- Foot of a 1.4 m, 8 kg welding arm; 300 a year.
- Datum: floor and the vertical axis J1.
- Plinth: four M16 anchors on a 340 mm square; 12 mm dowels at the corners of 264 (fore and aft) x 364; room 600 x 450.
- Fixed reducer carrier: face 98 high, hub 176 diameter, nine M10 threads on a 132 circle, 8 mm pin at radius 66. It holds grease. Its turning case hangs down to 118 at 222 across, and to 106 at 190.
- Turret rim, 428 across, turns at 202. The stop dog under it, with its buffers, sweeps from radius 191 to 247 and down to 174. At J1's zero, a 6 mm pin drops through the rim into the base, 174 behind the axis.
- Cable tube on the axis: 49 pilot, 72 flange and four M4 on a 60 circle, all from below.
- Connector plate 230 x 150, upright, 290 behind the axis, centred 93 high; a 31 mm harness runs from it to the tube.
- Stop block foot 30 x 76, centred 232 behind the axis, its underside 158 high. Its blow is 23 kN at radius 230.
- Dust; water may run in from above.

The stop blow is the hard case: 23 kN × 0.23 m = 5.3 kN m about the axis, or 5.5 kN of shear at each anchor, which sit 240 mm out. Weight does no harm down here, so I choose cast iron, sand-cast with cores.

A round drum rises to 200, 2 mm under the turret's rim, with a 5 mm wall at its top. Inside it, a 16 mm deck carries the reducer in a 4 mm deep seat with an O-ring groove. Seven 8 mm ribs brace the deck; the eighth place, at the rear, stays open for the harness. The connector box grows out there, and its roof thickens to 26 mm under the stop, with a 12 mm pocket to take the shear.

The 20 mm foot is relieved by 5 mm across its middle both ways, so it stands on its corners. Two 14 mm holes drain the well before water reaches the reducer.

The part in CadQuery (millimetres):

```python
"""Base."""

import math
import cadquery as cq

PITCH = {4: 0.7, 5: 0.8, 8: 1.25}
CLEARANCE = {5: 5.5, 10: 11, 16: 18}
DRILL_POINT = 140
HUB_FIT = 0.08
BLEND = 5  # inside corners of castings


def circle_of(pcd, count, first=0, centre=(0, 0)):
    """Spots evenly spaced on a pitch circle."""
    return [polar(pcd / 2, first + 360 * k / count, centre) for k in range(count)]


def polar(radius, angle, centre=(0, 0)):
    return centre[0] + radius * math.cos(math.radians(angle)), centre[1] + radius * math.sin(math.radians(angle))


def corners(across, along):
    """Spots at the corners of a rectangle."""
    return [(u * across / 2, v * along / 2) for u, v in ((1, 1), (-1, 1), (-1, -1), (1, -1))]


def up(level):
    return cq.Plane((0, 0, level), (1, 0, 0), (0, 0, 1))


def down(level):
    return cq.Plane((0, 0, level), (1, 0, 0), (0, 0, -1))


ZERO_PIN = 6
RV50C_HUB = 176
RV50C_RING = 160  # bore of the O-ring on the output face
RV50C_TAP_SPOTS = circle_of(132, 9)
RV50C_DOWEL = (8, polar(66, 60))  # diameter, spot
RV50C_CRANKS = circle_of(94, 3, 20)  # spots of the crank bores, through which the grease passes
LEAD_IN = 0.5
CRUSH = 2.2
FACE_GROOVE = (2.7, 1.5)
DOWEL_DEPTH = 8
PLUG = (10, 1)  # DIN 908 grease plug M10 x 1
FOOT, FOOT_T, FOOT_RELIEF = 400, 20, (130, 5)
DRUM_R, DRUM_TOP, DRUM_WALL = 192, 200, 5
DRAFT = 1.2
DECK_Z, DECK_T, DECK_BOSS_R, DECK_PAD_R, DECK_RECESS = 98, 16, 96, 80, 4
DECK_RIBS, DECK_RIB_T, DECK_RING_Z = (0, 45, 90, 135, 225, 270, 315), 8, 56  # from a ring under the boss to the foot; the harness comes in at 180
BOX_X, BOX_W, BOX_Z, BOX_WALL = -290, 240, (16, 170), 7
BOX_MID = sum(BOX_Z) / 2
BOX_MOUTH = (198, 118)
J1_ZERO_AT, J1_ZERO_Z = (-174, 0), 190
J1_TUBE_PILOT = 49  # an O-ring on it, between the flange and the deck, keeps in the grease from the carrier's bore and from its crank bores
J1_TUBE_SPOTS = circle_of(60, 4, 45)
PANEL_SPOTS = corners(216, 136) + [(0, 68), (0, -68)]
HARNESS_HOLDER_X = -207
STOP_BLOCK_W, STOP_FOOT, STOP_POCKET, STOP_BLOCK_X = 30, (76, 9), 12, -232  # the foot's width and corners; it is sunk in the box's roof
STOP_BLOCK_Z, STOP_BOSS = BOX_Z[1] - STOP_POCKET, (54, 100, 26)


def oblong(plane, origin, across, along, radius):
    """A rectangle with rounded corners."""
    u, v, r = across / 2, along / 2, radius
    k = r * (1 - math.sqrt(0.5))
    return (
        cq.Workplane(plane, origin=origin)
        .moveTo(u, v - r)
        .threePointArc((u - k, v - k), (u - r, v))
        .lineTo(r - u, v)
        .threePointArc((k - u, v - k), (-u, v - r))
        .lineTo(-u, r - v)
        .threePointArc((k - u, k - v), (r - u, -v))
        .lineTo(u - r, -v)
        .threePointArc((u - k, k - v), (u, r - v))
        .close()
    )


def wrap(level, circles):
    """A band laid anticlockwise round circles (u, v, radius)."""
    pairs = list(zip(circles, circles[1:] + circles[:1]))
    leave = [math.degrees(math.atan2(b[1] - a[1], b[0] - a[0]) - math.acos((a[2] - b[2]) / math.dist(a[:2], b[:2]))) for a, b in pairs]
    band = cq.Workplane("XY", origin=(0, 0, level)).moveTo(*polar(circles[0][2], leave[-1], circles[0]))
    for (a, b), arrive, angle in zip(pairs, leave[-1:] + leave[:-1], leave):
        middle = arrive + (angle - arrive) % 360 / 2
        band = band.threePointArc(polar(a[2], middle, a), polar(a[2], angle, a)).lineTo(*polar(b[2], angle, b))
    return band.close()


def lean(height, taper=DRAFT):
    """How far a drafted wall leans over this height."""
    return abs(height) * math.tan(math.radians(taper))


def drafted_disc(radius, start, end, taper=DRAFT):
    """A disc that narrows from start to end."""
    height = abs(end - start)
    way = cq.Vector(0, 0, 1 if end > start else -1)
    return cq.Workplane(obj=cq.Solid.makeCone(radius, radius - lean(height, taper), height, cq.Vector(0, 0, start), way))


def drill(plane, spots, d, depth, pitch=0, seat=()):
    """Like holes with the drill's point. The plane lies on the face, with its z out of the metal; a pitch makes them tapped; seat is a counterbore: diameter, depth."""
    core = round(d - pitch + 0.001, 1) if pitch else d
    drilled = depth + 3 * pitch
    point = core / 2 / math.tan(math.radians(DRILL_POINT / 2))
    mouth = [(seat[0] / 2, 0.5), (seat[0] / 2, -seat[1]), (d / 2, -seat[1])] if seat else [(d / 2, 0.5)]
    side = [(0, 0.5), *mouth, (d / 2, -depth), (core / 2, -depth), (core / 2, -drilled), (0, -drilled - point)]
    cutter = cq.Workplane("XZ").polyline(list(dict.fromkeys(side))).close().revolve(360, (0, 0, 0), (0, 1, 0)).val()
    return cq.Workplane(plane).pushPoints(spots).eachpoint(lambda at: cutter.moved(at), True)


def bore(plane, d, depth, chamfer=LEAD_IN):
    """A machined seat, with a chamfer at its mouth."""
    r = d / 2
    side = [(0, 0), (r + chamfer, 0), (r, -chamfer), (r, -depth), (0, -depth)]
    cutter = cq.Workplane("XZ").polyline(side).close().revolve(360, (0, 0, 0), (0, 1, 0)).val()
    return cq.Workplane(obj=cutter.moved(cq.Location(plane)))


# Drum, connector box and foot
well = DRUM_R - DRUM_WALL - lean(DRUM_TOP - FOOT_T)
box = (
    oblong("XY", ((BOX_X - 120) / 2 - 3.5, 0, BOX_Z[0]), -BOX_X - 120, BOX_W, 6)
    .extrude(BOX_Z[1] - BOX_Z[0], taper=DRAFT)
    .faces(">Z")
    .edges()
    .fillet(6)
    .intersect(cq.Workplane("XY").box(-BOX_X, FOOT, FOOT, centered=(False, True, True)).translate((BOX_X, 0, 0)))
)
foot = (
    oblong("XY", (0, 0, 0), FOOT, FOOT, 8)
    .extrude(FOOT_T, taper=DRAFT)
    .rotate((0, 0, 0), (1, 0, 0), 180)
    .translate((0, 0, FOOT_T))
)
inset = FOOT / 2 - 5
base = (
    drafted_disc(DRUM_R, FOOT_T - 1, DRUM_TOP)
    .union(box)
    .union(foot)
    .edges(cq.selectors.BoxSelector((-inset, -inset, FOOT_T - 0.1), (inset, inset, FOOT_T + 0.1)))
    .sort(lambda edge: -edge.Length())
    .fillet(BLEND)
)

relief = (
    cq.Workplane("YZ")
    .polyline([(-FOOT_RELIEF[0] / 2 - 8, -1), (FOOT_RELIEF[0] / 2 + 8, -1), (FOOT_RELIEF[0] / 2, FOOT_RELIEF[1]), (-FOOT_RELIEF[0] / 2, FOOT_RELIEF[1])])
    .close()
    .extrude(FOOT, both=True)
)
base = base.cut(relief).cut(relief.rotate((0, 0, 0), (0, 0, 1), 90))

base = (
    base.cut(drafted_disc(well, DRUM_TOP + 1, DECK_Z - 2).faces("<Z").edges().fillet(8))
    .union(drafted_disc(DECK_BOSS_R, DECK_Z - 6, DECK_Z + DECK_RECESS, 5))
    .union(wrap(DECK_Z - 6, [(*J1_ZERO_AT, 10), (-well - 1, 6, 4), (-well - 1, -6, 4)]).extrude(J1_ZERO_Z - DECK_Z + 6, taper=DRAFT))  # takes the zero pin
)

# Under the ribbed deck
under, wall = DECK_Z - DECK_T + 2, DRUM_R - DRUM_WALL - 1
ring_lean = lean(under - DECK_RING_Z)
ring = (
    cq.Workplane("XZ")
    .polyline([
        (DECK_BOSS_R + 2, under),
        (DECK_BOSS_R + 2 - ring_lean, DECK_RING_Z),
        (DECK_BOSS_R - DECK_RIB_T + ring_lean, DECK_RING_Z),
        (DECK_BOSS_R - DECK_RIB_T, under),
    ])
    .close()
    .revolve(360, (0, 0, 0), (0, 1, 0))
    .faces("<Z")
    .edges()
    .fillet(2)
)
rib = (
    cq.Workplane("XZ")
    .polyline([(DECK_BOSS_R - 4, under + 1), (DECK_BOSS_R - 4, DECK_RING_Z), (wall - 24, FOOT_T - 8), (wall + 2, FOOT_T - 8), (wall + 2, under + 1)])
    .close()
    .extrude(DECK_RIB_T / 2, both=True)
    .edges(cq.selectors.NearestToPointSelector((wall - 24, 0, FOOT_T - 8)))
    .fillet(30)
)
room = (
    drafted_disc(wall, -10, under)
    .faces(">Z")
    .edges()
    .fillet(8)
    .cut(cq.Workplane("XY", origin=(0, 0, under - 2)).circle(DECK_PAD_R).extrude(2))
    .cut(ring)
)
for angle in DECK_RIBS:
    room = room.cut(rib.rotate((0, 0, 0), (0, 0, 1), angle))

# Inside the connector box
mouth = oblong("YZ", (BOX_X - 10, 0, BOX_MID), *BOX_MOUTH, 10).extrude(24)
inner = (
    oblong("YZ", (BOX_X + 14, 0, BOX_MID), BOX_W - 2 * BOX_WALL - 6, BOX_Z[1] - BOX_Z[0] - 2 * BOX_WALL, 8)
    .extrude(-140 - BOX_X - 14)
    .cut(cq.Workplane("XY").circle(DRUM_R - 1).extrude(DRUM_TOP))
)
for size in (STOP_BOSS[:2], (20, BOX_W)):
    boss = oblong("XY", (STOP_BLOCK_X, 0, BOX_Z[1] - STOP_BOSS[2]), *size, 5).extrude(STOP_BOSS[2])
    inner = inner.cut(boss.faces("<Z").edges().fillet(4))
passage = oblong("YZ", (-200, 0, BOX_Z[0] + BOX_WALL + 27), 110, 52, 12).extrude(40)
base = base.cut(room.union(mouth).union(inner).union(passage))

# Pocket of the stop block
play = 0.1
base = base.cut(
    oblong("XY", (STOP_BLOCK_X, 0, STOP_BLOCK_Z), STOP_BLOCK_W + play, STOP_FOOT[0] + play, STOP_FOOT[1] + play / 2).extrude(STOP_POCKET)
)

# Seats of the reducer and of J1's tube, and the O-ring's groove
deck_under = down(DECK_Z - DECK_T)
base = (
    base.cut(bore(up(DECK_Z + DECK_RECESS), RV50C_HUB + HUB_FIT, DECK_RECESS))
    .cut(bore(deck_under, J1_TUBE_PILOT + 0.1, DECK_T + 1, CRUSH))
    .cut(
        cq.Workplane("XY", origin=(0, 0, DECK_Z - FACE_GROOVE[1]))
        .circle(RV50C_RING / 2 + FACE_GROOVE[0])
        .circle(RV50C_RING / 2)
        .extrude(FACE_GROOVE[1])
    )
)

# Anchors and dowels of the foot
base = base.cut(drill(up(FOOT_T), corners(340, 340), CLEARANCE[16], FOOT_T + 0.5, seat=(32, 1)))
base = base.cut(drill(up(FOOT_T), corners(264, 364), 12, FOOT_T + 1))

# Deck
base = base.cut(drill(deck_under, RV50C_TAP_SPOTS, CLEARANCE[10], DECK_T + 0.5))
base = base.cut(drill(up(DECK_Z), [(RV50C_DOWEL[1][0], -RV50C_DOWEL[1][1])], RV50C_DOWEL[0], DOWEL_DEPTH))
base = base.cut(drill(deck_under, [RV50C_CRANKS[1]], PLUG[0], DECK_T + 2 * PLUG[1], PLUG[1]))  # under a crank bore, the lowest point of J1's grease
for angle in (132, -132):  # level with the well's floor, 10 under the reducer's seal
    side = cq.Plane((*polar(DRUM_R, angle), DECK_Z + 4.5), (0, 0, 1), (*polar(1, angle), 0))
    base = base.cut(drill(side, [(0, 0)], 14, 24))
base = base.cut(drill(up(J1_ZERO_Z), [J1_ZERO_AT], ZERO_PIN, 10))
base = base.cut(drill(deck_under, J1_TUBE_SPOTS, 4, 9, PITCH[4]))

# Connector box
panel = cq.Plane((BOX_X, 0, BOX_MID), (0, 1, 0), (-1, 0, 0))
base = base.cut(drill(panel, PANEL_SPOTS, 5, 9, PITCH[5]))
base = base.cut(drill(up(STOP_BLOCK_Z), [(STOP_BLOCK_X, -27), (STOP_BLOCK_X, 27)], 8, STOP_BOSS[2] - STOP_POCKET + 2 * PITCH[8], PITCH[8]))
base = base.cut(drill(deck_under, [(-66, 0)], 5, 11, PITCH[5]))  # earth
base = base.cut(drill(down(BOX_Z[0]), [(HARNESS_HOLDER_X, -17), (HARNESS_HOLDER_X, 17)], CLEARANCE[5], BOX_WALL + 1.5))

result = base
```
